We need a spindle to carry one propeller of a small toy aircraft. Measure z upward from the top of the upper bush.

- Two bronze bushes, 2.04 mm bore: the upper one's top is at z 0, the lower one's underside at z −11.4.
- A nylon gear with a 1.96 mm bore and a hub 5 mm long; its teeth, 2.7 mm wide at the hub's lower end, must lie between z 0.2 and 4.6.
- The propeller's 2.04 mm bore runs from z 8.3 to 19.3. From z 13.6 up it has a flat 0.73 mm off the axis. A 1.2 mm screw crosses it at z 16.4.
- A DIN 6799 clip, size 1.5 and 0.4 mm thick, is to retain the spindle from below.

Thrust is 0.57 N upward, torque 6.2 mN m, speed 5,900 rpm. At rest the rotor's weight bears down. Aircraft use four each, so 400,000 a year.

Torque alone stresses a 2 mm shaft by only about 4 MPa, so the bushes set its diameter. It is 304 stainless, which needs no plating that could alter the running fit. At 400,000 a year I cold head it: the collar is upset from 2 mm wire, where turning would cut the whole length down from 3.4 mm bar.

The collar is 0.6 mm thick, from z 0.2 to 0.8. It is the stop for the pressed gear and carries the rotor's weight on the upper bush. The clip's groove, 1.5 mm in diameter, puts the clip 0.2 mm below the lower bush, where it takes the thrust.

At the top a flat 0.7 mm off the axis, 6.5 mm long, drives the propeller. The 1.25 mm cross hole for its screw leaves about 0.37 mm of steel on each side, so it sits near the tip, where bending is least. Both ends are chamfered for assembly.

The model, in build123d:

```python
"""Rotor shaft. z points up, as in the brief, but the top of the upper bush is at z = -19.8 here."""

import math
from functools import cache
from build123d import *

DRAFT = 1
POD_TOP = -20
TUBE_Z = -31
SHAFT_D, SHAFT_TOP, SHAFT_END, CLIP_GROOVE, CLIP_T = 2, -0.5, -32.7, 1.5, 0.4  # clip DIN 6799
CLIP_PLAY, CROSS_HOLE, SHAFT_FLAT, FLAT_Z = 0.025, 1.25, 0.7, -7  # the flat clocks and drives the propeller
BUSH_PROUD = 0.2
END_FLOAT = 0.2
CLIP_Z = TUBE_Z - BUSH_PROUD - END_FLOAT - CLIP_T
COLLAR_D, COLLAR_T, COLLAR_Z = 3.4, 0.6, POD_TOP + BUSH_PROUD + END_FLOAT
GEAR_Z = COLLAR_Z + COLLAR_T
CROSS_Z = -3.4
CUT = Mode.SUBTRACT


def tan(degrees):
    return math.tan(math.radians(degrees))


def outline(points, radius=0):
    """A sketch of a polygon, anticlockwise, with its corners rounded."""
    if sum(a[0] * b[1] - a[1] * b[0] for a, b in zip(points, [*points[1:], points[0]])) < 0:
        points = points[::-1]
    with BuildSketch() as sketch:
        Polygon(*points, align=None)
        if radius:
            fillet(sketch.vertices(), radius)
    return sketch.sketch


def pegs(points, d, start, end, draft=DRAFT, mode=Mode.ADD):
    """Round bosses, or holes, of diameter d at z = start; they narrow toward z = end by draft."""
    long, up = abs(end - start), 1 if end > start else -1
    planes = [Plane((x, y, start), z_dir=(0, 0, up)) for x, y in points]
    add([Solid.make_cone(d / 2, d / 2 - long * tan(draft), long, p) if draft else Solid.make_cylinder(d / 2, long, p) for p in planes], mode=mode)


def turned(profile, mode=Mode.ADD, at=Location()):
    """Revolves a profile of (radius, z) about z."""
    add(revolve(Plane.XZ * outline(profile).face(), Axis.Z, mode=Mode.PRIVATE).moved(at), mode=mode)


def brick(x, y, z, mode=Mode.ADD, at=(Location(),)):
    """A box between the two values of each of x, y and z."""
    box = Solid.make_box(*(abs(b - a) for a, b in (x, y, z)), Plane((min(x), min(y), min(z))))
    add([box.moved(place) for place in at], mode=mode)


def rod(start, way, d, long, mode=Mode.ADD):
    add(Solid.make_cylinder(d / 2, long, Plane(start, z_dir=way)), mode=mode)


def about(half):
    return -half, half


O = [(0, 0)]


@cache
def make_rotor_shaft():
    r, neck, low, high = SHAFT_D / 2, CLIP_GROOVE / 2, CLIP_Z - CLIP_PLAY, CLIP_Z + CLIP_T + CLIP_PLAY
    with BuildPart() as shaft:
        turned([(0, SHAFT_END), (r - 0.2, SHAFT_END), (r, SHAFT_END + 0.2), (r, low), (neck, low), (neck, high), (r, high), (r, SHAFT_TOP - 0.3), (r - 0.3, SHAFT_TOP), (0, SHAFT_TOP)])
        pegs(O, COLLAR_D, COLLAR_Z, GEAR_Z, 0)
        brick(about(r), (SHAFT_FLAT, r), (FLAT_Z, SHAFT_TOP), CUT)
        rod((0, -SHAFT_D, CROSS_Z), (0, 1, 0), CROSS_HOLE, 2 * SHAFT_D, CUT)
    return shaft.part


result = make_rotor_shaft()
```
